An acrylic dome closes the front of an underwater camera housing, and something must hold it on its face seal, with about 1.3 kN spread evenly, until water pressure takes over. Measured forward from the front face of the dome's seat, which is 178 mm across, the dome's flange is 160 mm in diameter and stands 4 mm proud, though cast flanges may be up to 0.6 mm thinner; above it the dome measures 153.2 mm, with a 1 mm radius at its root. The seat has six M3 threads, 11 mm deep, on a 167 mm circle, the first at 30°; lamps and skids leave a radius of 95 mm free, and 60 are needed a year for use in seawater.

The holding force must reach the flange and not the seat, whatever the flange's thickness. The ring therefore has a recess 160.4 mm wide and only 3.4 mm deep over a flange that stands 4 mm proud. That leaves a 0.6 mm gap to the seat, which just closes on the thinnest flange.

PVC suits seawater and is soft against acrylic. The ring is turned from hollow bar to 178 mm, flush with the seat, and 8.4 mm thick. Its 153.6 mm bore clears the dome by 0.2 mm a side, and a 1 mm chamfer keeps it off the radius at the dome's root.

Six holes on the 167 mm circle pass M3 cap screws. Counterbores 3 mm deep sink the heads flush and leave 5.4 mm under them. The outer front edge is rounded to 2 mm.

The model, in build123d:

```python
"""Dome ring.

z = 0 is the ring's front face, and z runs back toward the seat, whose front face lies at z = 9. SEAT_Y and FLANGE_Y count the same way.
"""

from build123d import *

COLLAR_D = 178
COLLAR_EDGE = 2
SEAT_Y, RING_BORE = 9, 153.6
RING_GAP = 0.6  # between ring and seat, so that the ring bears on the dome's flange even where the cast sheet runs thin
RING_T = SEAT_Y - RING_GAP
RING_SCREWS, RING_PCD, RING_FIRST = 6, 167, 30
RING_HEAD_D = 6
RING_HEAD_DEPTH = 3
DOME_WALL = 6
FLANGE_ROOT = 1  # radius between dome and flange
FLANGE_D, FLANGE_Y = 160, 11  # the dome's flange and the face that it lands on
CLEARANCE = {2.5: 2.9, 3: 3.4, 4: 4.5, 5: 5.5, 6: 6.6}
UP = (Align.CENTER, Align.CENTER, Align.MIN)


def rim(part, radius, z):
    """The circular edge of that radius and height about a piece's z axis."""
    return [e for e in part.edges().filter_by(GeomType.CIRCLE) if abs(e.radius - radius) < 1e-3 and (e.arc_center - Vector(0, 0, z)).length < 1e-3]


SEAT_FACE = FLANGE_Y - SEAT_Y
FLANGE_SEAT_D, RING_RECESS = FLANGE_D + 0.4, DOME_WALL - SEAT_FACE - RING_GAP

with BuildPart() as ring:
    Cylinder(COLLAR_D / 2, RING_T, align=UP)
    with Locations(Location((0, 0, RING_T))):
        CounterBoreHole(RING_BORE / 2, FLANGE_SEAT_D / 2, RING_RECESS)
    fillet(rim(ring, COLLAR_D / 2, 0), COLLAR_EDGE)
    chamfer(rim(ring, RING_BORE / 2, RING_T - RING_RECESS), FLANGE_ROOT)
    with Locations(Rot(180, 0, 0)), PolarLocations(RING_PCD / 2, RING_SCREWS, RING_FIRST):
        CounterBoreHole(CLEARANCE[3] / 2, RING_HEAD_D / 2, RING_HEAD_DEPTH)

result = ring.part
```
